- Top and side cover of a screwdriving machine's base. It keeps hands and dropped M3 screws away from live parts.
- Datum: floor, machine's front, centre line.
- Frame: 617.6 mm wide, top at 168.8 mm, its outer top edges bevelled 1 mm to clear a bend, with open windows in its sides from 48 to 145 mm up. A bar along the centre line also supports the top.
- M4 threads in the top: 114 mm back at 112 and 290 mm each side; 452 and 750 mm back at 300.3 mm each side. In the sides: 205, 480 and 715 mm back, 32 and 159 mm up.
- Two troughs rise through the top, 112.4 × 610 mm, centred 140 mm each side and 456 mm back.
- Two uprights stand against the frame's sides, from 559.2 to 676.8 mm back.
- Other covers meet it 107 mm back and at the rear, 780 mm.
- Load: tools of 1 kg laid on it.
- 200 a year.

One sheet covers the top and both sides, so there is no seam along the edges where screws fall. It is 1.2 mm DC01, cut by laser, bent twice and powder coated. It is 620 mm wide, and its sides reach down to 20 mm from the floor, past the frame's windows.

The trough openings are 113.4 × 611 mm. That leaves about 0.5 mm all round, too little for a 3 mm shank. Behind them only an 18.5 mm strip is left, so the sheet must be handled with care until it is screwed down.

Beside the openings the sheet reaches 97 mm from the frame without support. A 1 kg tool at the edge bends it by under 1 mm, which a cover can bear.

Slots through both sides and bends let the uprights meet the frame directly, with 0.5 mm at each edge. Twenty holes match the frame's threads.

The model, in FreeCAD:

```python
"""Deck."""

import FreeCAD as App
import Part
from FreeCAD import Vector

RIGHT, UP = Vector(1, 0, 0), Vector(0, 0, 1)
SIDES = (-1, 1)
CLEARANCE = {4: 4.5}


def both(half, about=0):
    return about - half, about + half


def grid(xs, ys, zs):
    """Every point of the given coordinates; a single number stands for itself."""
    xs, ys, zs = (v if isinstance(v, (tuple, list, range)) else [v] for v in (xs, ys, zs))
    return [Vector(x, y, z) for x in xs for y in ys for z in zs]


T, R = 1.2, 1.2  # steel covers: thickness and inside bend radius
FOLD = T + R
GAP = 0.2  # between covers
PLATE = 15
BASE_W, BASE_D = 620, 780
FOOT_H = 20
DECK_Z = 170
SEAM_Y = 107
FRAME_X = BASE_W / 2 - T
SIDE_X = FRAME_X - PLATE / 2
FRAME_TOP = DECK_Z - T
DECK_SCREW_X = (-290, -112, 112, 290)
DECK_FRONT_SCREWS = grid(DECK_SCREW_X, SEAM_Y + 7, FRAME_TOP)
DECK_TOP_SCREWS = grid(both(SIDE_X - 1), (452, 750), FRAME_TOP)
Y_X = 140
Y_MID = 456
BED_W = 110
BED_L = 610
BRIDGE_Y = (558, 678)
UPRIGHT_Y = (BRIDGE_Y[0] + T, BRIDGE_Y[1] - T)


def block(xs, ys, zs):
    return Part.makeBox(max(xs) - min(xs), max(ys) - min(ys), max(zs) - min(zs), Vector(min(xs), min(ys), min(zs)))


def hood(half, top, radius):
    """A block as long as the deck, with its two long top edges rounded."""
    body = block(both(half), (SEAM_Y + GAP, BASE_D), (FOOT_H, top))
    edges = [e for e in body.Edges if e.BoundBox.YLength > 1 and e.CenterOfMass.z > FOOT_H + 1]
    return body.makeFillet(radius, edges)


def slab(xs, ys, zs, radius):
    """A block with its upright edges rounded."""
    body = block(xs, ys, zs)
    return body.makeFillet(radius, [e for e in body.Edges if e.BoundBox.ZLength > T / 2])


def rounds(d, spots, way, length):
    return [Part.makeCylinder(d / 2, length, p, way) for p in spots]


half = BASE_W / 2
deck = hood(half, DECK_Z, FOLD).cut(hood(FRAME_X, FRAME_TOP, R))

cuts = rounds(CLEARANCE[4], DECK_FRONT_SCREWS + DECK_TOP_SCREWS, UP, T)
for s in SIDES:
    cuts.append(slab(both(BED_W / 2 + T + 0.5, s * Y_X), both(BED_L / 2 + 0.5, Y_MID), (FRAME_TOP, DECK_Z), 1))
    cuts.append(block((s * (half - FOLD - 1), s * half), (UPRIGHT_Y[0] - 0.5, UPRIGHT_Y[1] + 0.5), (FOOT_H, DECK_Z)))
    deck_side_screws = grid(s * FRAME_X, (205, 480, 715), (32, 159))
    cuts += rounds(CLEARANCE[4], deck_side_screws, RIGHT * s, T)

result = deck.cut(cuts)
Part.show(result)
```
